This is the frame and fixed grip of a hand clamp. Take the jaw pivot as datum, y toward the tips, x toward the palm. An 8 mm thick moving jaw turns there on a 7.3 mm rivet with a 6.5 mm tail. A fixed jaw, 8.2 mm thick with a shallow 8 mm recess in each side at (8.3, 16.4), leaves through the back above y = -4.5. A threaded collar's spigot, 14.15 mm across and 6.5 mm long, enters the tail at y = -130.

Inside, a 5 mm thick link ends in a round heel of 7.1 mm radius, whose centre runs along x = 0 from y = -87 to -117. A peg makes the heel 7 mm thick; it must not escape forward. A spring loop of 1 mm wire hooks on near (6.7, -64.7).

The heel presses 3 kN toward the palm, the collar pulls 7.8 kN out of the tail, and the pivot carries 9.6 kN. Need: 50,000 a year.

The heel needs a hard surface, but the part must also close round a collar and trap a link. I press it from 2 mm 16MnCr5 strip, curl it soft round the collar, and braze the collar and the fixed jaw in with copper. Only then is the whole frame carburised, below copper's melting point, and quenched, so that a hard case lies on a tough core; brazing after the quench would soften it.

The head is a channel 8.3 mm wide inside, which gives the moving jaw 0.15 mm a side and the fixed jaw a 0.05 mm braze gap. Further down the edges turn in and leave a 5.5 mm slot: the link passes, the 7 mm heel does not.

The tube's back has a flat, 7.2 mm from the axis inside and about 5.4 mm wide, so the heel bears across its full 5 mm. The tail closes to a 14.2 mm bore for the collar. A 3 mm wide tab, lanced from the back, takes the spring, and each wall is staked into the fixed jaw's recess to hold it for brazing.

The shank's edges see an estimated 550 MPa, and 600 MPa with the heel furthest back, which the quenched core must bear.

CAD program (CadQuery, mm):

```python
"""Fixed handle."""

import cadquery as cq

A = (0, 0)  # the moving jaw's pivot, on the collar's axis
JAW_T = 8
BAR_T = 5  # link
SHEET = 2  # handles
SIDE_PLAY, BRAZE_GAP = 0.15, 0.05  # a side
TANG_T = JAW_T + 2 * (SIDE_PLAY - BRAZE_GAP)  # the fixed jaw fills the channel, so that the braze wicks in
WIDE = JAW_T + 2 * (SIDE_PLAY + SHEET)
JAW_SEAT = -4.5
EDGE_R = 1.2
TUBE_D, TUBE_BACK, TUBE_END = 18.9, 9.7, -130
SOCKET_D = 18.2
GATE_W, LIP_R = 13.6, 2 * SHEET  # where the edges turn in as lips over the link's peg
SLOT_W, SLOT_END = BAR_T + 0.5, -123.5  # the link runs between the lips
BACK = TUBE_BACK - 0.5
TRACK = [(BACK, -86), (BACK, SLOT_END), (11, SLOT_END), (11, -72)]  # a flat in the back, for the link's heel to bear on
HEAD = [(32, 19.2, WIDE, 46, 6), (15, 19.4, WIDE, 46, 6), (0, 17.3, WIDE, 44, 6), (-18, 14.3, WIDE, 41, 6), (-36, 11.2, WIDE, 36, 6)]
SHANK = [HEAD[-1], (-45, 10.3, 13, 28, 5), (-54, 10.1, 13.5, 22, 4.2), (-62, 10.1, GATE_W, 19.5, LIP_R)]
FLARE = [SHANK[-1], (-70, 10, GATE_W, 19.2, LIP_R), (-76, 9.9, 14.4, 19.1, 4.8), (-82, 9.8, 16.9, 19, 7.4),
         (-88, TUBE_BACK, TUBE_D, TUBE_D, TUBE_D / 2 - 0.05)]
TUBE = [FLARE[-1], (-118, *FLARE[-1][1:])]
NECK = [TUBE[-1], (SLOT_END, SOCKET_D / 2, SOCKET_D, SOCKET_D, SOCKET_D / 2 - 0.05)]
SOCKET = [NECK[-1], (TUBE_END, *NECK[-1][1:])]
FIXED_RUNS = [HEAD, SHANK, FLARE, TUBE, NECK, SOCKET]
FIXED_CHEEK = [(12, TUBE_END, 0), (21, -6, 0), (18, 12, 0), (17, 27, 1), (-20.5, 20.5, 17), (-12, -26, 150), (-9, -52, 60)]
FIXED_SIDE = [*FIXED_CHEEK, (-9.5, TUBE_END, 0)]
RIM_D, RIM_L = 15.6, 4  # the tail's end is coined down onto the collar
DENT_AT, DENT_D, DENT = (8.3, 16.4), 8, 0.4
TAB_AT, TAB_L, TAB_W, TAB_RISE = (10.1, -61, 0), 6, 3, 48
RIVET_A = (7.3, 6.5)


def outline(corners):
    points = [cq.Vector(x, y, 0) for x, y, _ in corners]
    sketch = cq.Sketch().face(cq.Wire.makePolygon(points, close=True))
    for x, y, radius in corners:
        if radius:
            sketch = sketch.reset().vertices(cq.selectors.NearestToPointSelector((x, y, 0))).fillet(radius)
    return sketch.reset()


def channel(runs, flat, inset=0):
    """The outside of a handle before it is trimmed, opening toward x = 0; with an inset, its inside."""
    body = cq.Workplane("XY")
    for rows in runs:
        sections = []
        for y, back, width, depth, corner in rows:
            section = (
                cq.Workplane("XZ", origin=(back - depth / 2, y, 0))
                .rect(depth - 2 * inset, width - 2 * inset)
                .val()
            )
            sections.append(section.fillet2D(corner - inset, section.Vertices()))
        body = body.union(cq.Workplane(obj=cq.Solid.makeLoft(sections)))
    track = cq.Workplane("XY").polyline([(x - inset, y) for x, y in flat]).close().extrude(TUBE_D, both=True)
    return body.cut(track)


def pressing(runs, side, place, rivet, flat):
    """A trimmed channel, with the rivet's two holes in line."""
    shank, tail = rivet
    return (
        channel(runs, flat)
        .cut(channel(runs, flat, SHEET))
        .intersect(cq.Workplane("XY").placeSketch(outline(side)).extrude(TUBE_D, both=True))
        .cut(cq.Workplane("XY").center(*place).circle(tail / 2).extrude(WIDE, both=True))
        .cut(cq.Workplane("XY").center(*place).circle(shank / 2).extrude(WIDE))
    )


handle = pressing(FIXED_RUNS, FIXED_SIDE, A, RIVET_A, TRACK)

# the jaw comes out through the back
jaw_slot = (
    cq.Workplane("XY")
    .box(30, 40, TANG_T + BRAZE_GAP, centered=(False, False, True))
    .edges("|X")
    .fillet(EDGE_R)
    .translate((0, JAW_SEAT, 0))
)
handle = handle.cut(jaw_slot)

rim = (
    cq.Workplane("XY")
    .moveTo(TUBE_D, TUBE_END)
    .lineTo(TUBE_D, TUBE_END + RIM_L + 1)
    .lineTo(SOCKET_D / 2 + 0.1, TUBE_END + RIM_L + 1)
    .lineTo(SOCKET_D / 2 + 0.1, TUBE_END + RIM_L)
    .tangentArcPoint((RIM_D / 2, TUBE_END), relative=False)
    .close()
    .revolve(360, (0, 0, 0), (0, 1, 0))
)
handle = handle.cut(rim)

handle = handle.cut(cq.Workplane("YZ").slot2D(-2 * SLOT_END, SLOT_W).extrude(-TUBE_D))

# the spring's tab, lanced from the back
window = (
    cq.Workplane("XY")
    .box(3 * SHEET, TAB_L, TAB_W, centered=(True, False, True))
    .translate((0, -TAB_L, 0))
    .translate(TAB_AT)
)
tab = (
    cq.Workplane("XY")
    .box(SHEET, TAB_L, TAB_W, centered=(False, False, True))
    .translate((-SHEET, -TAB_L, 0))
    .rotate((0, 0, 0), (0, 0, 1), -TAB_RISE)
    .translate(TAB_AT)
)
handle = handle.cut(window).union(tab)


def dent(z):
    return cq.Workplane(
        obj=cq.Solid.makeCone(DENT_D / 2 - DENT, DENT_D / 2 + DENT, 2 * DENT, pnt=cq.Vector(*DENT_AT, z - DENT))
    )


# each wall is staked into a recess of the tang
bump, hollow = dent(WIDE / 2 - SHEET), dent(WIDE / 2)
handle = handle.union(bump).union(bump.mirror("XY"))
handle = handle.cut(hollow).cut(hollow.mirror("XY"))

result = handle
```
